On the end of a robot's wrist is a push button that frees the arm for guiding by hand. Please design the piece that carries this button and also holds down the plastic wrist cap under it.

The cap's end is flat out to a radius of 40 mm and 2.5 mm thick. Measured from its centre, two steel posts behind it, hexagons 6 mm across flats, are tapped M4 at x = ±34.5 mm, with 4.5 mm clearance holes in the cap above them. The button sits at y = −18 mm, where the cap has a 14 mm hole. It has an M12 × 0.75 body and a 14 mm head.

People press it with a thumb many times a day, and the face is often touched, so nothing should catch a sleeve. Quantity: 1,000 a year.

A fine M12 thread that is pressed all day needs metal, and the plastic cap needs its screw load spread. One round disc gives the thread, and spreads the load over the cap's outer face. I turn it from 6061, 80 mm across to match the cap's flat, and 8 mm thick.

The button screws straight into the disc. Its head sits in a 16 mm recess 1 mm deep, which leaves 7 mm of thread, over nine turns.

Two M4 screws pass through disc and cap into the posts. Their heads are 4 mm high and lie in counterbores 4.2 mm deep, so they do not stand out. The disc can't spread the load behind the cap, where each post's end bears on only 15 mm² of plastic. An M4 screw at its usual torque would crush it there. Use screws with a nylon patch, and tighten them to only 0.3 N m beyond the patch's drag: that is about 375 N each, or 25 MPa on the plastic.

The side steps in by 0.5 mm above the lowest 3 mm, and the front edge has a 1 mm bevel. The counterbores come within 0.25 mm of that bevel, so it can hardly be made larger with the posts where they are.

The part in build123d (millimetres):

```python
"""End disc."""

import math
from types import SimpleNamespace as Sizes
from build123d import *

HERE = Location()
DISC_R, DISC_T, DISC_EDGE, TEACH_Y = 40, 8, 1, 18  # the end disc and its bevel
POST_X = 34.5
PITCH = {2: 0.4, 2.5: 0.45, 3: 0.5, 4: 0.7, 5: 0.8, 6: 1, 8: 1.25, 10: 1.5, 12: 1.75}
CLEAR = {2.5: 2.9, 3: 3.4, 4: 4.5, 5: 5.5, 6: 6.6, 8: 9, 10: 11, 12: 14}


def chamfered(points):
    """The corners of an outline; a negative third number breaks that corner."""
    out = []
    for k, p in enumerate(points):
        if len(p) == 3 and p[2] < 0:
            for q in (points[k - 1], points[(k + 1) % len(points)]):
                share = -p[2] / math.dist(p[:2], q[:2])
                out.append((p[0] + (q[0] - p[0]) * share, p[1] + (q[1] - p[1]) * share))
        else:
            out.append(p)
    return out


def outline(points, plane=Plane.XY):
    """A closed sketch through (u, v) corners; a positive third number rounds that corner."""
    points = chamfered([p for p, q in zip(points, [*points[1:], points[0]]) if math.dist(p[:2], q[:2]) > 0.001])
    with BuildSketch(plane) as sketch:
        with BuildLine():
            Polyline(*[p[:2] for p in points], close=True)
        make_face()
        for u, v, radius in (p for p in points if len(p) == 3):
            fillet(sketch.vertices().sort_by_distance((u, v, 0))[0], radius)
    return sketch.sketch


def meridian(at):
    return Plane(at * Plane.XZ.location)


def axis_of(at):
    return Axis(at.position, Plane(at).z_dir)


def spin(points, at=HERE, mode=Mode.ADD):
    """Revolves half a section, given as (r, z) corners, about the z of its place."""
    revolve(outline(points, meridian(at)), axis_of(at), mode=mode)


def drilled(places, d, depth, **more):
    """Holes that go from each place down its -z. through: they break out at depth. bore: (d, depth) of a counterbore. sink: d of a countersink. above: how far metal stands over the place."""
    return Sizes(**{**dict(places=places, d=d, depth=depth, through=True, thread=0, pitch=0, reamed=False, bore=None, sink=0, above=0.0), **more})


def tapped(places, m, depth, through=False, pitch=None, **more):
    return drilled(places, m, depth, through=through, thread=m, pitch=pitch or PITCH[m], **more)


def drill_depth(h):
    """How deep the drill of a blind hole goes at its full diameter."""
    return h.depth + (1.5 * h.pitch + 0.2 if h.thread else 0.8 if h.reamed else 0)


def drill_size(h):
    return round(h.d - h.pitch + 0.001, 2 if h.d < 3 else 1) if h.thread else round(h.d - 0.2, 1) if h.reamed else h.d


def drill(holes):
    """Cuts patterns of holes in the piece that is being built."""
    for h in holes:
        r, core, top = h.d / 2, drill_size(h) / 2, h.above + 0.2
        mouth = [(h.bore[0] / 2, top), (h.bore[0] / 2, -h.bore[1]), (r, -h.bore[1])] if h.bore else [(h.sink / 2 + top, top), (r, r - h.sink / 2)] if h.sink else [(r, top)]
        end = [(r, -h.depth - 0.3), (0, -h.depth - 0.3)] if h.through else [(r, -h.depth), *([(core, -h.depth), (core, -drill_depth(h))] if core < r else []), (0, -drill_depth(h) - 0.6 * core)]
        with BuildPart(mode=Mode.PRIVATE) as cutter:
            spin([(0, top), *mouth, *end])
        add([place * cutter.part for place in h.places], mode=Mode.SUBTRACT)


TEACH = Pos(0, -TEACH_Y)  # in the disc's frame
END_DISC = [(0, 0), (DISC_R, 0, -0.3), (DISC_R, 3, -0.3), (DISC_R - 0.5, 3), (DISC_R - 0.5, DISC_T, -DISC_EDGE), (0, DISC_T)]


def end_disc_holes():
    return [drilled([Pos(x, 0, DISC_T) for x in (POST_X, -POST_X)], CLEAR[4], DISC_T, bore=(7.5, 4.2)), tapped([TEACH * Pos(0, 0, DISC_T)], 12, DISC_T, True, 0.75, bore=(16, 1))]


with BuildPart() as disc:
    spin(END_DISC)
    drill(end_disc_holes())

result = disc.part
```
